- Fills the gap between an aircraft's rounded belly and the flat top of a sprung landing leg, and passes landing loads into the belly.
- Datum: the leg's top face, at its centre.
- Leg: a flat metal strip 50 mm wide, running across the aircraft. Four M5 screws go up through it at 30 mm to either side and 13 mm fore and aft.
- Belly: 4.0 mm above the strip at the centre, 5.7 mm at 45 mm out, 6.9 mm at 60 mm out. It has a slight ridge along the centreline and is bonded to this part.
- Load: each of the leg's two feet pushes up with 240 N in a 3 g landing, 322 mm from the centre.
- Wet grass, grit and sun.
- 40 a year.

One face must be flat and the other must follow a belly that curves and has a ridge. Sintering PA12 gives that face directly, where milling would have to trace it line by line on each of the 40 pieces. Black paint keeps off sun and dirt.

The pad is as wide as the strip, 50 mm, and 90 mm long. Its ends lie 15 mm outside the screws, so in a landing the strip bears on the pad's ends and not on the screws' edges. Each end takes at least 240 N, and more as the screws resist the strip's bending, so it bears over the strip's full width.

The top is the belly's own shape set 0.1 mm lower, for the bond. That leaves 3.9 mm in the middle and about 5.6 mm at the ends. Four 5.5 mm holes clear the M5 screws, and the corners have a radius of 4 mm.

CAD program (build123d, mm):

```python
"""Front leg pad, drawn where it sits in the aircraft: X to port, Y aft, Z up.

The centre of the leg's top face is at (0, -111, 294). The pod is the body whose underside is the belly.
"""

import functools
import math
from bisect import bisect
from build123d import *

GLUE = 0.1
DRAFT = 1.5  # of the pod and boom halves, at their centre seam
WING_Z = 573
ROOT_CHORD = 440
POD_ROWS = [(-932, 144, 298, 621, 410, 2.8, 3.6), (-520, 144, 298, 621, 410, 2.8, 3.6), (-260, 144, 298, 614, 410, 2.85, 3.6),
            (-80, 143, 298, 613, 410, 3.2, 3.6), (0, 141, 298, 615, 410, 4.8, 3.6), (90, 138, 298, 619, 410, 8, 3.6), (130, 137, 298, 619, 410, 8, 3.6),
            (300, 130, 298, 612, 410, 7, 3.6), (480, 116, 298, 600, 410, 6, 3.6), (600, 100, 312, 590, 410, 5, 3.4)]
POD_NOSE = (-932, 390, 400, 1.95, 1.77)
BOOM_HALF = 28.5
BOOM_BOTTOM = 452
BOOM_TOP = 545
BOOM_PLAIN = (BOOM_HALF, BOOM_BOTTOM, BOOM_TOP, 510, 2.4, 4.5)
BOOM_PYLON = (BOOM_HALF, BOOM_BOTTOM, 582, 510, 6, 4.5)
BOOM_ROWS = [(-912, *BOOM_PLAIN), (-230, *BOOM_PLAIN), (-120, BOOM_HALF, BOOM_BOTTOM, 549, 510, 2.8, 4.5), (-30, BOOM_HALF, BOOM_BOTTOM, 564, 510, 4.5, 4.5),
             (70, *BOOM_PYLON), (400, *BOOM_PYLON), (ROOT_CHORD, BOOM_HALF, BOOM_BOTTOM, WING_Z - 2, 510, 5.2, 4.5),
             (520, BOOM_HALF, BOOM_BOTTOM, 556, 510, 3.2, 4.5), (660, *BOOM_PLAIN), (1200, *BOOM_PLAIN)]
BOOM_NOSE = (-912, 482, 92, 2.0, 2.0)
TAIL_BOOM_ROWS = [(1100, *BOOM_PLAIN), (1460, *BOOM_PLAIN), (1660, BOOM_HALF, 463, BOOM_TOP, 512, 2.4, 3.6), (1780, 27, 474, BOOM_TOP, 514, 2.4, 3),
                  (1870, 22, 487, 541, 517, 2.3, 2.5), (1970, 15, 500, 538, 519, 2.2, 2.2)]
TAIL_BOOM_END = (1970, 520, -90, 2.0, 2.0)
FORMS = {  # rows, tip, and the ends of the stretches behind the tip, as far as the mould runs out
    "pod": (POD_ROWS, POD_NOSE, (585,)), "boom": (BOOM_ROWS, BOOM_NOSE, (-230, 70, 400, 660, 1150)), "tail boom": (TAIL_BOOM_ROWS, TAIL_BOOM_END, (1460, 1105))}


def sin(degrees):
    return math.sin(math.radians(degrees))


def cos(degrees):
    return math.cos(math.radians(degrees))


def tan(degrees):
    return math.tan(math.radians(degrees))


def blend(rows, y):
    """The row at y, on curves that pass through the given rows and never overshoot them."""
    k = min(max(bisect([r[0] for r in rows], y) - 1, 0), len(rows) - 2)
    rate = lambda j, i: (rows[j + 1][i] - rows[j][i]) / (rows[j + 1][0] - rows[j][0])

    def slope(j, i):
        p, q = rate(max(j - 1, 0), i), rate(min(j, len(rows) - 2), i)
        return 2 * p * q / (p + q) if p * q > 0 else 0

    h = rows[k + 1][0] - rows[k][0]
    t = (y - rows[k][0]) / h
    return [(1 + 2 * t) * (1 - t) ** 2 * rows[k][i] + t * t * (3 - 2 * t) * rows[k + 1][i] + h * t * (1 - t) * ((1 - t) * slope(k, i) - t * slope(k + 1, i))
            for i in range(1, len(rows[0]))]


def row(form, y, inset=0.0):
    """Half width, bottom, top, widest line and fullness of a form at y, so far inside its skin."""
    rows, (tip, level, length, a, b), _ = FORMS[form]
    half, bottom, top, mid, above, below = blend(rows, y)
    back = math.copysign(inset, length)
    full = (1 - (1 - min(max((y - tip - back) / (length - back), 0), 1)) ** a) ** (1 / b)

    def power(n, high):
        """An inner outline is squarer, so that the wall is no thicker at the shoulder; toward the tip all are rounder."""
        corner = 2 ** (-1 / n)
        n = -1 / math.log2(corner + inset * (corner * (half + high) - math.hypot(half, high)) / (2 * half * high))
        return n + (2.2 - n) * (1 - full) ** 2

    return (half - inset) * full, *(level + (z - level) * full for z in (bottom + inset, top - inset, mid)), power(above, top - mid), power(below, mid - bottom)


def rim(form, y, angle, inset=0.0):
    """The point (x, z) of a section's port side, from -90 degrees at its bottom to 90 at its top."""
    half, bottom, top, mid, above, below = row(form, y, inset)
    power, high = (above, top - mid) if angle > 0 else (below, mid - bottom)
    c, s = abs(cos(angle)), abs(sin(angle))
    r = (c ** power + s ** power) ** (-1 / power)
    return half * c * r, mid + math.copysign((high - tan(DRAFT) * half * c * r) * s * r, angle)


def section(form, y, inset=0.0, flat=False):
    """The closed outline at y; flat lays it in the XY plane, for a frame."""
    steps = 32 if form == "pod" else 24
    side = [rim(form, y, 180 * k / steps - 90, inset) for k in range(steps + 1)]
    spot = lambda x, z, at: Vector(x, z) if flat else Vector(x, at, z)
    speed = side[1][0]
    return Wire([Edge.make_spline([spot(way * x, z, y) for x, z in side], [spot(way * end * speed, speed * tan(DRAFT), 0) for end in (1, -1)],
                                  parameters=list(range(steps + 1)), scale=False) for way in (1, -1)])


def lofted(form, inset, outline):
    """The solid through outline(y) from a form's closed tip to its open end; its parallel stretches are extruded."""
    _, (tip, _, length, _, _), breaks = FORMS[form]
    back, solids = math.copysign(inset, length), []
    ys = [tip + back + (length - back) * (1 - cos(a)) for a in (2, 4, 6.5, 9.5, 13, 17, 22, 28, 35, 42, 50, 58, 66, 74, 82)] + [tip + length]
    for end in breaks:
        start, count = ys[-1], math.ceil(abs(end - ys[-1]) / 30)
        if math.dist(row(form, start, inset), row(form, (start + end) / 2, inset)) < 1e-6:
            solids += [Solid.make_loft([outline(y) for y in ys]), Solid.extrude(Face(outline(start)), (0, end - start, 0))]
            ys = [end]
        else:
            ys += [start + (end - start) * k / count for k in range(1, count + 1)]
    if len(ys) > 1:
        solids.append(Solid.make_loft([outline(y) for y in ys]))
    return solids[0].fuse(*solids[1:]) if solids[1:] else solids[0]


@functools.cache
def body(form, inset=0.0):
    return lofted(form, inset, lambda y: section(form, y, inset))


HOLE = {2.5: 2.9, 3: 3.4, 4: 4.5, 5: 5.5}  # clearance holes, ISO 273
LEG_Y = (-111, 454)
LEG_TOP = 294
LEG_W = 50
LEG_BOLT_X = 30
LEG_BOLTS = [(x, y) for x in (-LEG_BOLT_X, LEG_BOLT_X) for y in (-13, 13)]


def strip(x0, x1, y0, y1, radius=0.0, mode=Mode.ADD):
    with Locations(((x0 + x1) / 2, (y0 + y1) / 2)):
        if radius:
            RectangleRounded(abs(x1 - x0), abs(y1 - y0), radius, mode=mode)
        else:
            Rectangle(abs(x1 - x0), abs(y1 - y0), mode=mode)


def discs(spots, d, mode=Mode.SUBTRACT):
    with Locations(*spots):
        Circle(d / 2, mode=mode)


y = LEG_Y[0]

with BuildPart() as pad:
    with BuildSketch(Plane.XY.offset(LEG_TOP)):
        strip(-45, 45, y - LEG_W / 2, y + LEG_W / 2, 4)
        discs([(dx, y + dy) for dx, dy in LEG_BOLTS], HOLE[5])
    extrude(amount=10)
    add(body("pod").moved(Pos(0, 0, -GLUE)), mode=Mode.SUBTRACT)

result = pad.part
```
